Battery packs are pushed by hand into a bay from its side and must meet their electrical dock without aiming. Design the guide for one pack. x = 0 is the pack's middle, y runs outward from the base's centreline, and z = 0 is the bay's floor.

- Pack: 184 mm wide, 252 long, 11 kg. At home its back is at y = 41.5. Separate stops take its impact: they stand on the floor from x = 52.5 to 83.5 and from −52.5 to −83.5, and reach out to y = 41.5.
- Dock: it rests on an upright face at y = 27.5, centred at z = 42, with two M3 screws 60 mm apart. A 40 × 18 mm collar with the cables passes through that face. Its contacts float 1 mm.
- A 6 mm thumb screw locks the pack down at y = 309.
- Hinge screws stand 0.5 mm out of the floor at y = 319: at x = 26 and 44 in half of the places, at x = −26 and −44 in the others.
- The next guide's middle is 200 mm away; the floor ends at y = 326.5. It is 2.5 mm 5052 sheet, and the guide is spot-welded to it.
- Wet packs; 400 a year.

Locating the pack sideways and holding the dock square to it are best done by one piece, so that their positions cannot drift apart. One blank of 1.5 mm 5052, laser-cut and folded, does both.

The side walls are 25 mm high and 186 mm apart inside. That leaves the pack 1 mm each side, which the dock's floating contacts can follow. At the mouth each wall flares out by 5 mm over the last 15 mm, to catch a pack that comes in crooked. Over the flares the tray is 199 mm wide, within its 200 mm.

At the back a tab 100 mm wide and 60 mm high folds up. It has a 41 × 19 mm window for the dock's collar and two 4.2 mm holes for M3 clinch nuts. The stops take the impact, so the tab bears only the mating force and thin sheet is enough.

The floor runs out to y = 322.5, with an 8 mm hole for the lock and four notches, which clear the hinge screws in either place. Two long windows take out about 120 g.

CAD program (FreeCAD, mm):

```python
"""Pack tray, drawn with outward as -y. Its floor runs out to the sill, and its walls end in flares that lead the pack in. The tab carries the dock, whose cores leave by its window."""

from math import cos, radians, sin
import FreeCAD as App
import Part
from FreeCAD import Vector

THIN = 1.5
HINGE_X = 135
HINGE_PITCH = 18
TRAY_X, TRAY_W, TRAY_Y0, TRAY_Y1, TRAY_SIDE, TRAY_BACK = 100, 189, 26, 322.5, 25, 60
FLARE_Y, FLARE_L, FLARE_ANGLE, TRAY_WINDOW = 300, 16, 18, (66, 240)
PACK_LOCK_Y = 309
DOCK_Z = 42
DOCK_PITCH = 60
DOCK_T = 14
DOCK_COLLAR = (40, 18, 3)
CLINCH = {3: (4.2, 6.3, 1.5), 4: (5.4, 7.9, 2), 5: (6.4, 8.7, 2), 6: (8.7, 11, 4)}  # shank, body, height
UP = Vector(0, 0, 1)


def beside(points, gap):
    """The polyline that runs gap to the left of points."""
    lefts = [UP.cross(b - a).normalize() for a, b in zip(points, points[1:])]
    return [p + (a + b) * (gap / (1 + a.dot(b))) for p, a, b in zip(points, lefts[:1] + lefts, lefts + lefts[-1:])]


def folded(points, t, length):
    """A bent sheet that rises length from XY, and whose section lies to the left of points."""
    near = [Vector(*p) for p in points]
    far = beside(near, t)
    sheet = Part.Face(Part.makePolygon(near + far[::-1] + near[:1])).extrude(UP * length)
    for k in range(1, len(near) - 1):
        turns_left = (near[k] - near[k - 1]).cross(near[k + 1] - near[k]).z > 0
        for corner, r in ((near[k], t + t * turns_left), (far[k], t + t * (not turns_left))):
            middle = corner + UP * (length / 2)
            edge = min(sheet.Edges, key=lambda e: e.CenterOfMass.distanceToPoint(middle))
            sheet = sheet.makeFillet(r, [edge])
    return sheet


def slot(x, y, spacing, width):
    """A cutter for a slot along y through the floor, with spacing between the centres of its ends."""
    r, y0, y1 = width / 2, y - spacing / 2, y + spacing / 2
    outline = [
        Part.LineSegment(Vector(x + r, y0, 0), Vector(x + r, y1, 0)),
        Part.Arc(Vector(x + r, y1, 0), Vector(x, y1 + r, 0), Vector(x - r, y1, 0)),
        Part.LineSegment(Vector(x - r, y1, 0), Vector(x - r, y0, 0)),
        Part.Arc(Vector(x - r, y0, 0), Vector(x, y0 - r, 0), Vector(x + r, y0, 0)),
    ]
    return Part.Face(Part.Wire([c.toShape() for c in outline])).extrude(UP * THIN)


HINGE_SCREW_XS = [s * HINGE_X + k * HINGE_PITCH / 2 for s in (-1, 1) for k in (-1, 1)]
PACK_LOCK = Vector(0, -PACK_LOCK_Y, 0)
DOCK = Vector(0, -TRAY_Y0 - THIN, DOCK_Z)
DOCK_SCREWS = [DOCK + Vector(s * DOCK_PITCH / 2, 0, 0) for s in (-1, 1)]
PACK_BACK = TRAY_Y0 + THIN + DOCK_T

half, start, end = TRAY_W / 2, PACK_BACK + 0.5, FLARE_Y - 3
flare = [(half + FLARE_L * sin(radians(FLARE_ANGLE)), -FLARE_Y - FLARE_L * cos(radians(FLARE_ANGLE))), (half, -FLARE_Y), (half, -end)]

trough = folded([(-half, TRAY_SIDE), (-half, 0), (half, 0), (half, TRAY_SIDE)], THIN, end - start)
trough.Placement = App.Placement(Vector(0, -start, 0), App.Rotation(Vector(1, 0, 0), 90))

flares = []
for line in (flare, [(-x, y) for x, y in flare[::-1]]):
    flares.append(folded(line, THIN, TRAY_SIDE - 7).translated(Vector(0, 0, 7)))

sill_w = TRAY_W - 4 * THIN
sill = Part.makeBox(sill_w, TRAY_Y1 - end, THIN, Vector(-sill_w / 2, -TRAY_Y1, 0))

tab_half = DOCK_PITCH / 2 + 20
tab = folded([(-start, 0), (-TRAY_Y0, 0), (-TRAY_Y0, TRAY_BACK)], THIN, 2 * tab_half)
tab.Placement = App.Placement(Vector(-tab_half, 0, 0), App.Rotation(Vector(0, 1, 0), Vector(0, 0, 1), Vector(1, 0, 0)))

tray = trough.multiFuse(flares + [sill, tab]).removeSplitter()

window_w, window_l = TRAY_WINDOW
cuts = [slot(s * TRAY_W / 5, -(start + end) / 2, window_l - window_w, window_w) for s in (-1, 1)]
# room for the tips of the hinges' screws
cuts += [slot(s * (x - TRAY_X), -TRAY_Y1, 8, 6) for x in HINGE_SCREW_XS[2:] for s in (-1, 1)]
cuts.append(Part.makeCylinder(8 / 2, THIN, PACK_LOCK))

collar_w, collar_h = DOCK_COLLAR[0] + 1, DOCK_COLLAR[1] + 1
collar = Part.makeBox(collar_w, THIN, collar_h, DOCK - Vector(collar_w / 2, 0, collar_h / 2))
cuts.append(collar.makeFillet(2.5, [e for e in collar.Edges if abs(e.Length - THIN) < 1e-6]))
cuts += [Part.makeCylinder(CLINCH[3][0] / 2, THIN, p, Vector(0, 1, 0)) for p in DOCK_SCREWS]

result = tray.cut(cuts).removeSplitter()
Part.show(result)
```
